Datum: a floor robot's centre, at the height of its wheel axles; x aft, y outward, z up, in mm.
- Job: roof the right wheel's well, hold down its swinging arm and limit its travel.
- Well edge at z 0: x -65 to 28, y 74.6 to 96.4 for the gearbox; x -30.5 to 42.5, y 95 to 115.5 for the tyre. Walls 2.5.
- Posts at z 0 with 2.4 holes: (-38, 103), (35, 79), (-22, 69). The first two have pegs 5 across, 1 high.
- Arm: pivots at x -48, z 0 on journals of 29 (y 70 to 75) and 8 (y 96 to 101). Raised, gearbox top at z 17.5, with a screw boss up to z 19.2 at x -3; tyre top at z 31. Tyre load 13 N at x 6. Drop 24 degrees.
- Arm's lever: 6 x 4, upright at the pivot, y 86.5 to 90.5. A finger on it, 4 across at z 27, reaches inward to y 79; it must pass the roof too, and presses the switch.
- Spring: pulls forward 10.5 N at x 23, y 88.5, z 31.
- Microswitch for full drop: two 2 mm holes, 6.5 apart; the arm then meets it at x -35, z 25.
- Leads pass aft at y 78.
- Deck above at z 37. 100,000 a year.

One moulding can be roof, bearing cap, stop and spring anchor, which saves brackets. ABS with a 2.5 wall is stiff enough.

The roof follows the arm: 2.5 above the raised gearbox but only 0.8 above its highest screw boss, 2.5 above the tyre, with large rounds over the wheel. Half saddles, 0.3 wider than the journals, close over the pivot.

The arm rests against a short rib at x 3 to 5, almost above the axle, so it takes over half of the tyre's push. The journals take the rest, the spring's pull and the tilt. The lever rises through a slot, whose rear end stops the drop.

The spring's post has a neck 3 x 4. At its foot, 4 below the hook, it bends with 10.5 x 4 / 6 = 7 MPa. Below that it broadens. The lip that keeps the spring on overhangs by 2.2, so the mould needs a slide there, drawn aft.

One ear fits its peg closely and the second has a slot, so the cover is located without being forced. The third is only screwed down. Two pegs place the switch and glue keeps it on them. Two short walls guide the leads clear of the spring.

The model, in CadQuery:

```python
"""Right wheel cover. Here z counts from the floor, 31 below the brief's datum."""

import math
import cadquery as cq

WALL = 2.5
DRAFT = 0.6
FILLET = 1.2
CLEAR_L = 3.2
COARSE_L = 3.6
RIB_T = 1.7
SWITCH_PITCH = 6.5
SWITCH_PEG = 1.9
SWITCH_T = 5.8
SWITCH_PRESSED = 6.1
WHEEL_D = 62
AXLE_X = 6
AXLE_Z = WHEEL_D / 2
PINION_TEETH = 12
DRIVE_MODULE, DRIVE_TEETH = 0.6, 48
DRIVE_STEP = DRIVE_MODULE * (PINION_TEETH + DRIVE_TEETH) / 2
ARM_L = 3 * DRIVE_STEP
PIVOT_X, CASE_Y, DROP = AXLE_X - ARM_L, 76, 24
CASE_SPLIT = 10.5
CASE_R = 17.5
COLLAR_D, TRUNNION_D = 29, 8
LEVER_W, LEVER_T, HOOK_UP, NECK_W, FINGER_UP, FINGER_D = 6, 4, 31, 3, 27, 4
GEAR_WELL, TYRE_WELL, WELL_CORNER = (-65, 28, 74.6, 96.4), (-30.5, 42.5, 95, 115.5), 1.5
ROOF_Z, HOOD_Z, ANCHOR_X = 53.5, 67, 23
CHANNEL, CHANNEL_TOP = (0, 12, 74.2, 81.8), 64.5  # keeps the leads that run aft clear of the spring
COVER_EARS, EAR_T = [(-38, 103), (35, 79), (-22, 69)], 3
EAR_PEG, EAR_PLAY, EAR_SLOT = 5, 0.1, 0.7  # a peg locates the first ear, one in a slot clocks the second; the third is only screwed down
SPRING_Y = CASE_Y + CASE_SPLIT + LEVER_T / 2
LIFT_SWITCH = (PIVOT_X + FINGER_UP * math.sin(math.radians(DROP)) + FINGER_D / 2 + SWITCH_PRESSED, 78.2)


def tan(degrees):
    return math.tan(math.radians(degrees))


def prism(x0, x1, y0, y1, z0, z1, draft=DRAFT, r=0, grow=0):
    """The rectangle at z0, carried up to z1 and narrowing on the way; r rounds its corners."""
    width, depth = abs(x1 - x0), abs(y1 - y0)
    base = cq.Workplane("XY", origin=((x0 + x1) / 2, (y0 + y1) / 2, z0))
    if r:
        outline = base.rect(width - 2 * r, depth - 2 * r).offset2D(r + grow)
    else:
        outline = base.rect(width + 2 * grow, depth + 2 * grow)
    return outline.extrude(z1 - z0, taper=draft)


def saddle(d, y0, y1):
    """A bearing of the right wheel arm: half in the chassis, half in the cover."""
    return cq.Workplane("XZ", origin=(PIVOT_X, y1, AXLE_Z)).circle((d + 0.3) / 2).extrude(y1 - y0)


def cover_body(grow):
    """The right wheel cover's room, or with its wall the outside."""
    hood = (
        prism(*TYRE_WELL, AXLE_Z, HOOD_Z - WALL + grow, grow=grow)
        .edges(">Z and |Y").fillet(27 + grow)
        .edges("not <Z").fillet(FILLET + grow)
    )
    well = (
        prism(*GEAR_WELL, AXLE_Z, ROOF_Z - WALL + grow, r=WELL_CORNER, grow=grow)
        .edges(">Z").fillet(FILLET + grow)
    )

    def on_seam(edge):
        """Whether the edge is one where the hood and the well meet."""
        middle = cq.Vertex.makeVertex(*edge.positionAt(0.5).toTuple())
        return all(part.val().distance(middle) < 0.001 for part in (hood, well))

    return hood.union(well).edges().filter(on_seam).fillet(FILLET)


# outside, with its ears and ribs
cover = (
    cover_body(WALL)
    .union(prism(PIVOT_X - 16.5, PIVOT_X + 16.5, GEAR_WELL[2] - 3.3, GEAR_WELL[2], AXLE_Z, AXLE_Z + 18))
    .union(prism(PIVOT_X - 7, PIVOT_X + 7, GEAR_WELL[3], GEAR_WELL[3] + 3.5, AXLE_Z, AXLE_Z + 7))
)
for x, y in COVER_EARS:
    cover = cover.union(prism(x - 4.6, x + 4.6, y - 4.6, y + 4.6, AXLE_Z, AXLE_Z + EAR_T, r=3))
(fixed, clocked, _), seat = COVER_EARS, EAR_PEG + EAR_PLAY
cover = cover.union(prism(28, clocked[0], clocked[1] - 4.5, clocked[1] + 4.5, AXLE_Z, AXLE_Z + EAR_T))
cover = cover.union(prism(fixed[0] - 4.5, fixed[0] + 4.5, 97, fixed[1], AXLE_Z, AXLE_Z + EAR_T))
for side, y in zip((-1, 1), CHANNEL[2:]):
    cover = cover.union(prism(*CHANNEL[:2], y, y + side * RIB_T, ROOF_Z - WALL - FILLET, CHANNEL_TOP))

# room for the wheel and its arm
inner, outer = GEAR_WELL[2:]
cover = (
    cover.cut(cover_body(0))
    .cut(saddle(COLLAR_D, inner - 6, inner + 1))
    .cut(saddle(TRUNNION_D, outer - 1, outer + 6))
)

# the arm rests here under the robot's weight
rest = (
    cq.Workplane("YX", origin=(AXLE_X - 2, CASE_Y + 10, ROOF_Z - WALL))
    .rect(12, 2)
    .extrude(ROOF_Z - WALL - AXLE_Z - CASE_R, taper=DRAFT)
)
cover = cover.union(rest)

stop_x = PIVOT_X + LEVER_W / 2 / math.cos(math.radians(DROP)) + (ROOF_Z - AXLE_Z) * tan(DROP)
cover = cover.cut(
    prism(PIVOT_X - 7, stop_x, CASE_Y + 2, CASE_Y + CASE_SPLIT + LEVER_T + 1, ROOF_Z - WALL, ROOF_Z, draft=0)
)  # its rear end stops the drop

switch_pegs = (
    cq.Workplane("XY", origin=(*LIFT_SWITCH, ROOF_Z - 1))
    .pushPoints([(0, side * SWITCH_PITCH / 2) for side in (-1, 1)])
    .circle(SWITCH_PEG / 2)
    .extrude(SWITCH_T + 1)
    .faces(">Z").edges().chamfer(0.3)
)
cover = cover.union(switch_pegs)

hook_z, front, back = AXLE_Z + HOOK_UP, ANCHOR_X - NECK_W / 2, ANCHOR_X + NECK_W / 2
anchor = (
    cq.Workplane("XZ", origin=(0, SPRING_Y + LEVER_T / 2, 0))
    .polyline([
        (front - 5, ROOF_Z - 1),
        (back + 0.1, ROOF_Z - 1),
        (back, hook_z + 1),
        (back + 2.2, hook_z + 1.5),
        (back + 2.1, hook_z + 3.5),
        (front + 0.1, hook_z + 3.5),
        (front, hook_z - 4),
    ])
    .close()
    .extrude(LEVER_T)
)
cover = cover.union(anchor)

# seats for the pegs, with a lead-in at their mouth
round_seat = (
    cq.Workplane("XZ", origin=(*fixed, AXLE_Z))
    .polyline([(0, 0), (seat / 2 + 0.3, 0), (seat / 2, 0.3), (seat / 2, 1.2), (0, 1.2)])
    .close()
    .revolve(360, (0, 0, 0), (0, 1, 0))
)
toward = math.degrees(math.atan2(fixed[1] - clocked[1], fixed[0] - clocked[0]))
ear_floor = cq.Workplane("XY", origin=(*clocked, AXLE_Z))
long_seat = ear_floor.slot2D(EAR_SLOT + seat, seat, toward).extrude(1.2)
lead_in = (
    cq.Workplane("XY", origin=(*clocked, AXLE_Z))
    .slot2D(EAR_SLOT + seat + 0.6, seat + 0.6, toward)
    .extrude(0.3, taper=45)
)
cover = cover.cut(round_seat).cut(long_seat).cut(lead_in)

# screw holes
floor = cq.Workplane("XY", origin=(0, 0, AXLE_Z))
cover = cover.cut(floor.pushPoints([fixed]).circle(CLEAR_L / 2).extrude(EAR_T))
floor = cq.Workplane("XY", origin=(0, 0, AXLE_Z))
cover = cover.cut(floor.pushPoints(COVER_EARS[1:]).circle(COARSE_L / 2).extrude(EAR_T))

result = cover
```
